- Gives a plastic wrist core a durable thread, so that a stud can be changed during the life of an artificial hand.
- Datum: the wrist face, on the thread's axis.
- The stud has an M12 x 1.5 thread that ends 17.5 mm deep. Its collar, 14 mm across and 1.5 mm thick, must sit flush with the face. It is screwed in to 4 N m, with thread locker.
- Around it is a glass-filled nylon boss, 22 mm across and closed 20 mm behind the face.
- It passes 200 N of pull, 5 N m of twist, either way, and 7.2 N m of bending from the stud to the boss.
- Sweat can reach the face.
- Quantity: 1,500 a year.

Brass C360 turns and taps quickly and doesn't rust in sweat. I make the insert 17 mm across, which leaves 2.5 mm of metal outside the M12 thread and 2.5 mm of nylon outside that. At 18 mm long it takes the stud's whole inner end and leaves 2 mm of nylon behind it.

The boss is moulded round it, so the outside must lock both ways. A knurl takes the twist: 5 N m at 8.5 mm radius is about 590 N round the surface. A groove 3 mm wide and 1 mm deep takes the pull and still leaves 1.5 mm of brass. Its shoulder has 50 mm², so 200 N presses the nylon with only 4 MPa. The bending rocks the insert along its length: 6 x 7,200 / (17 x 18²) is about 8 MPa.

A counterbore 14.2 mm across and 1.5 mm deep takes the collar flush and gives it a metal seat to tighten against. A twist of 5 N m the unscrewing way would overcome the 4 N m of tightening, so the thread locker must hold the stud: over 13 mm of M12 thread, even the whole twist shears it with under 2 MPa, and a medium, removable grade bears over 5. A permanent grade would keep the stud from being changed. Even the medium one must be warmed through the stud before unscrewing, or the key may twist the nylon well beyond 5 N m. The outer edge at the far end has a 0.5 mm chamfer.

CAD program (build123d, mm):

```python
"""Threaded insert."""

from functools import cache
from build123d import *

COLLAR = 1.5
SOCKET_D = 12
INSERT_D, INSERT_L, INSERT_CHAMFER = 17, 18, 0.5
INSERT_GROOVE_D, INSERT_GROOVE_AT, INSERT_GROOVE_W = 15, 7, 3
SEAT_D = 14.2


@cache
def make_threaded_insert():
    """Knurled against turning, and grooved against pulling out. The knurl is drawn plain"""
    with BuildPart() as insert:
        Cylinder(INSERT_D / 2, INSERT_L, align=(Align.CENTER, Align.CENTER, Align.MIN))
        chamfer(insert.edges().sort_by(Axis.Z)[-1], INSERT_CHAMFER)
        with BuildSketch(Plane.XY.offset(INSERT_GROOVE_AT)):
            Circle(INSERT_D / 2)
            Circle(INSERT_GROOVE_D / 2, mode=Mode.SUBTRACT)
        extrude(amount=INSERT_GROOVE_W, mode=Mode.SUBTRACT)
        with Locations(Plane.XY.reverse()):
            CounterBoreHole(SOCKET_D / 2, SEAT_D / 2, COLLAR)
    return insert.part


result = make_threaded_insert()
```
